People walk close past a cotton candy cart, so its drawer needs a grip that does not catch clothes. It may stand out by 4 mm at most and reach 20 mm behind the drawer's front.

The front is 1 mm stainless sheet, 298 × 98 mm. Our part is centred sideways, with its middle 24 mm above the sheet's middle, so it can be 50 mm high at most. The sheet will be cut out to suit, and the raw edge must be hidden. Behind it, a strap bent to the depth of our part bears on the sheet and is drawn forward by two M3 screws, 60 mm apart and 3 mm below our middle.

Several sticky fingers pull with up to 20 N, and the part is wiped daily. Numbers: 4,000 a year.

A dished plate gives a grip without standing out. It has no undercut, so the fingers hold it by friction, and the 20 N pull is to be tested. I press it from 0.6 mm 304 stainless: blanked, drawn in two strokes, trimmed, pierced and polished. The draw pulls the edge in unevenly, so the blank is cut larger and the outline is trimmed only afterwards.

The outline is 110 × 45 mm. Its bevelled border rises 1.5 mm, so the whole stands out by 2.1 mm and covers the cut-out's edge all round.

The recess is 80 × 27 mm at its mouth, with round ends, and 12 mm deep, enough for fingertips. Its walls slope by 5°, and the bends at mouth and floor have a 2.5 mm radius on the front. The sheet draws more easily that way, and no sharp corner holds syrup. The recess sits 3 mm below the plate's middle, in line with the strap. Two 3.4 mm holes in its floor take the M3 screws, whose heads lie sunk in the recess.

The model, in CadQuery:

```python
"""Pull. The origin is the plate's middle, on the front of the drawer's sheet; z points forward and y up."""

import math
import cadquery as cq

CLEAR = {3: 3.4, 4: 4.5, 5: 5.5, 6: 6.6}  # clearance holes
PULL_W = 110
PULL_H = 45
PULL_T = 0.6
PULL_RISE = 1.5
RECESS_W, RECESS_H, RECESS_DEEP, RECESS_DRAFT, RECESS_DROP, PULL_SCREWS = 80, 27, 12, 5, 3, 60
SIDES = (-1, 1)


def holes(plane, d, points, depth):
    """Round cutters that reach depth to each side of the plane."""
    return cq.Workplane(plane).pushPoints(points).circle(d / 2).extrude(depth, both=True)


def pull_form(inset):
    """All that lies behind the pull's face (inset 0) or behind its back (inset PULL_T)."""
    slope, top = RECESS_DRAFT, PULL_T + PULL_RISE - inset
    shift = 2 * inset * math.tan(math.radians(90 - slope) / 2)
    outline = (
        cq.Sketch()
        .rect(PULL_W - 3 - inset * 0.6, PULL_H - 3 - inset * 0.6)
        .vertices()
        .fillet(4)
    )
    border = (
        cq.Workplane("XY", origin=(0, 0, PULL_T - inset))
        .placeSketch(outline)
        .extrude(PULL_RISE, taper=55)  # the bevelled border
    )
    form = (
        cq.Workplane("XY", origin=(0, 0, PULL_T - inset - 20))
        .box(PULL_W + 30, PULL_H + 30, 20, centered=(True, True, False))
        .union(border)
        .copyWorkplane(cq.Workplane("XY", origin=(0, -RECESS_DROP, top)))
        .slot2D(RECESS_W + shift, RECESS_H + shift)
        .cutBlind(-RECESS_DEEP, taper=slope)
    )
    rim = form.faces(">Z").val().innerWires()[0].Edges()
    form = form.newObject(rim).fillet(2.5 - inset)
    return form.faces("|Z").faces(">Z[1]").edges().fillet(2.5 + inset)


pull = (
    cq.Workplane("XY")
    .box(PULL_W, PULL_H, 2 * RECESS_DEEP)
    .edges("|Z")
    .fillet(3)
    .intersect(pull_form(0))
    .cut(pull_form(PULL_T))
    .cut(holes("XY", CLEAR[3], [(s * PULL_SCREWS / 2, -RECESS_DROP) for s in SIDES], RECESS_DEEP))
)

result = pull
```
